- Lines two stacked delivery bays, each for a 280 x 280 x 210 mm parcel of 10 kg. Datum: the middle between the bays; x toward the closed end, z up.
- Closed end: rails with their faces at x 170, M4 nuts at y ±130, z -153 and 57.
- Open end: steel tabs outside both side walls, about y ±161, M4 threads at x -127 and -141, z 20. A rubber buffer below at x -150, top at z -253.
- Doors turn about (-63, ±46); their ribs sweep at radius 153.
- A removable shelf rests at z -7. Its two hooks, 20 wide, pass the end wall at y ±60, just above z 4; behind it they drop to z 1 and reach x 166.6.
- A removable 3 mm divider can stand at y 0 in the upper bay.
- Cameras, 12 mm barrels: y 70, z -43 and 207.
- Behind the end wall, under the hooks: a lithium battery, y ±70, top at z -183. Under the floor: the door drives.
- It goes in between posts 368 apart.
- Food spills, wiped daily. 1,500 a year.

Spilt food wants no joints, so both bays are lined by one ABS moulding with 3.2 mm walls. Inside it is 310 mm wide and 495 high at the closed end, and widens by 0.5 degrees per side toward the doors. That lets one core form both bays. At its mouth it is 322 mm wide outside, and slides in between the posts.

The open edge follows a radius of 151 mm about each door's pivot, 2 mm inside the sweeping ribs. Each side wall steps in by 8 mm to make a ledge for the shelf, which still leaves 294 mm for a 280 mm parcel.

Four 10 mm bosses stand against the rails and take the screws. Two windows of 24 x 8 mm let the shelf's hooks through. A pair of ribs 3.6 mm apart holds the divider's edge. All these lie along the draw. Only the four screw holes in the side walls lie across it, so they are drilled afterwards, which saves slides in the mould.

Soup on the shelf runs along the hooks and through the windows. Left open, they would let it out onto the lower camera and the battery. So an ABS cap is bonded all round behind each window: inside 28 mm wide, 10 deep, and from z 0 to 12, so that the hook still goes in. It fills to the window's sill, and the rest runs back into the lower bay. On its way down the wall it crosses the lower camera's hole, so the barrel must be bonded in all round. The core can't reach behind that sill, so the caps are pieces of their own. With the shelf out, they are brushed clean.

The floor falls 3 mm toward the doors, and without a lip a spill in the lower bay would run out onto the door drives. So an ABS strip 15 mm high and 3 thick is bonded along the floor's open edge, 1 mm inside the 151 mm radius. It keeps back half a litre even while the robot pulls away at 0.5 m/s²; a strip 6 mm high would then keep back only 0.08 litre. A parcel lifted over it still has 15 mm to spare under the shelf.

The ledges fall toward the doors too. Soup that runs off the shelf's sides follows them out past the strip, onto the door drives. The shelf therefore needs a rim 5 mm high along both sides and 12 mm round the corners at the closed end, so that it drains there between the ledges. Its nose also has a 4 mm notch at y 0, through which the divider is drawn out; the shelf's two ribs beside the divider must run on to the nose, to fence that off. And the nose is only 5 mm high, so it keeps back no more than 0.06 litre while the robot pulls away at 0.5 m/s². A row of slots 5 mm wide along it, 130 mm from the doors' pivots, must drop the rest into the lower bay, behind the strip and clear of a parcel that is pushed home. All three are asked of the shelf's designer. Until the shelf has them, soup spilt on it can still reach the door drives.

CAD program (CadQuery, mm):

```python
"""Liner. One moulding lines both bays, and slides out through the doorway; z = 0 lies midway between the bays, and the closed end's inner face at x = 155. Its back wall has two ribs for the divider and two windows for the shelf's hooks.
The holes for the screws into the steel tabs are drilled after moulding. Two caps behind the windows and a lip along the floor's open edge are bonded on."""

import math
import cadquery as cq

WALL = 3
DRAFT = 1
CAMERA_D = 12
CLEAR = {3: 3.4, 4: 4.5, 5: 5.5, 6: 6.6}  # ISO 273
BAY, SHELF_T, BAY_Z = (310, 310, 240), 14, 643  # BAY_Z is the origin's height above the ground; RAIL_Z, HANGER_SCREW_Z and the cameras' heights also count from the ground
POST = 12
FRONT_POST = (164, 183)
RAIL_Z = (490, 700)
LINER_BOSS_Y = 130
LINER_BOSS_D = 10
LINER_WALL = 3.2
LINER_DRAFT = 0.5
LINER_GAP = 11
LEDGE = (8, 22)
SPRUE_D = 5
HANGER_X = -134
HANGER_PITCH = 14
HANGER_SCREW_Z = 663
RIB = 2
RIB_HEIGHT = 7
DIVIDER_T = 3
HOOK_Y = 60
HOOK_WIDTH = 20
HOOK_DROP = 3
HOOK_CAP = (28, (0, 12), 10)  # inside: width, heights, depth
LIP = (3, 15, 1)  # thick, high, in from the floor's open edge
BAY_CAMERAS = [(70, 600), (70, 850)]
DOOR_PIVOT = (-63, 46)
DOOR_R = 162
SIDES = (1, -1)


def tan(degrees):
    return math.tan(math.radians(degrees))


def end_on(x, y=0, z=0, way=1):
    """A workplane across X, with Y and Z as its own axes when it looks forward."""
    return cq.Workplane(cq.Plane((x, y, z), (0, way, 0), (way, 0, 0)))


def slab(x, y, z):
    """The box between three pairs of limits."""
    return cq.Workplane(origin=(min(x), min(y), min(z))).box(*(abs(b - a) for a, b in (x, y, z)), centered=False)


def peg(d, start, way, length, lean=DRAFT):
    """A cone that is d across at its start, and widens along its way by the draft."""
    return cq.Workplane(obj=cq.Solid.makeCone(d / 2, d / 2 + length * tan(lean), length, cq.Vector(*start), cq.Vector(*way)))


def rounded(width, height, radius):
    return cq.Sketch().rect(width, height).vertices().fillet(radius).reset()


POST_FACE_X = FRONT_POST[0] + POST / 2
DOOR_PIVOTS = [(DOOR_PIVOT[0], side * DOOR_PIVOT[1]) for side in SIDES]
HANGER_Y = BAY[1] / 2 + LINER_WALL + (BAY[0] / 2 + LINER_WALL - HANGER_X) * tan(LINER_DRAFT)
HANGER_WALLS = [cq.Plane((HANGER_X, side * HANGER_Y, HANGER_SCREW_Z - BAY_Z), (1, -side * tan(LINER_DRAFT), 0), (-tan(LINER_DRAFT), -side, 0)) for side in SIDES]
BAY_BACK = BAY[0] / 2
BAY_HALF_HEIGHT = BAY[2] + SHELF_T / 2 + 0.3


def bay_reach(radius=DOOR_R - LINER_GAP, z=-300, height=600):
    """All that lies ahead of the doors' pivots or within a radius of them."""
    clear = slab((DOOR_PIVOT[0] - DOOR_R / 4, 300), (-180, 180), (z, z + height))
    for x, y in DOOR_PIVOTS:
        clear = clear.union(cq.Workplane(origin=(x, y, z)).circle(radius).extrude(height))
    return clear


def bay_section(grown):
    depth, height = LEDGE
    return (
        rounded(BAY[1] + 2 * grown, 2 * (BAY_HALF_HEIGHT + grown), 12 + grown)
        .push([(side * (BAY[1] / 2 + grown), -(SHELF_T + height) / 2) for side in SIDES])
        .rect(2 * depth, height - 2 * grown, mode="s")
        .reset()
    )


def bay_body(grown=0, length=420):
    """The room of both bays, drafted toward the doors. Each side wall steps in to a ledge for the shelf."""
    mouth = bay_section(grown + length * tan(LINER_DRAFT))
    return (
        end_on(BAY_BACK + grown, way=-1)
        .placeSketch(bay_section(grown), mouth.moved(cq.Location((0, 0, length))))
        .loft()
    )


def hook_caps():
    """They close the windows from behind, so that soup on the hooks runs back into the bay."""
    width, (low, high), depth = HOOK_CAP
    half, back = width / 2, BAY_BACK + LINER_WALL
    return [
        slab((back, back + depth + WALL), (y - half - WALL, y + half + WALL), (low - WALL, high + WALL))
        .cut(slab((back - 1, back + depth), (y - half, y + half), (low, high)))
        for y in (-HOOK_Y, HOOK_Y)
    ]


def floor_lip():
    """The strip that keeps a spill off the door drives. It is drawn with its foot and ends run into the liner's wall."""
    thick, high, margin = LIP
    edge = DOOR_R - LINER_GAP
    top = high - BAY_HALF_HEIGHT - (BAY_BACK - DOOR_PIVOT[0] + edge) * tan(LINER_DRAFT)
    return (
        bay_body(LINER_WALL / 2)
        .intersect(slab((-300, 0), (-180, 180), (-300, top)))
        .intersect(bay_reach(edge - margin))
        .cut(bay_reach(edge - margin - thick))
    )


moulded = False

tips, stand = [(POST_FACE_X, side * LINER_BOSS_Y, z - BAY_Z) for side in SIDES for z in RAIL_Z], POST_FACE_X - BAY_BACK - 1

liner = bay_body(LINER_WALL).cut(bay_body()).intersect(bay_reach())

ribs = (
    end_on(BAY_BACK, 0, BAY_HALF_HEIGHT - 70, -1)
    .rarray(DIVIDER_T + RIB + 0.6, 1, 2, 1)
    .rect(RIB, 100)
    .extrude(RIB_HEIGHT + 1, taper=DRAFT)
)
liner = liner.union(ribs)

for tip in tips:
    liner = liner.union(peg(LINER_BOSS_D, tip, (-1, 0, 0), stand))
liner = liner.union(peg(SPRUE_D, (POST_FACE_X, 0, 0), (-1, 0, 0), stand))  # the stub of the sprue
for _, y, z in tips:
    liner = liner.cut(peg(CLEAR[4], (BAY_BACK, y, z), (1, 0, 0), stand + 1, DRAFT / 2))

window_width, window_height = HOOK_WIDTH + 4, WALL + HOOK_DROP + 2
flare = LINER_WALL * tan(DRAFT)
for y in (-HOOK_Y, HOOK_Y):
    window = (
        end_on(BAY_BACK, y, SHELF_T / 2 - WALL - 0.3 + window_height / 2)
        .placeSketch(
            rounded(window_width, window_height, 1),
            rounded(window_width + 2 * flare, window_height + 2 * flare, 1 + flare).moved(cq.Location((0, 0, LINER_WALL))),
        )
        .loft()
    )
    liner = liner.cut(window)

cameras = (
    end_on(BAY_BACK)
    .pushPoints([(y, z - BAY_Z) for y, z in BAY_CAMERAS])
    .circle((CAMERA_D + 0.2) / 2)
    .extrude(LINER_WALL)
)
liner = liner.cut(cameras)

if not moulded:
    for bonded in [*hook_caps(), floor_lip()]:
        liner = liner.union(bonded)
    for wall in HANGER_WALLS:
        holes = (
            cq.Workplane(wall)
            .workplane(offset=-1)
            .rarray(HANGER_PITCH, 1, 2, 1)
            .circle(CLEAR[4] / 2)
            .extrude(LINER_WALL + 2)
        )
        liner = liner.cut(holes)

result = liner
```
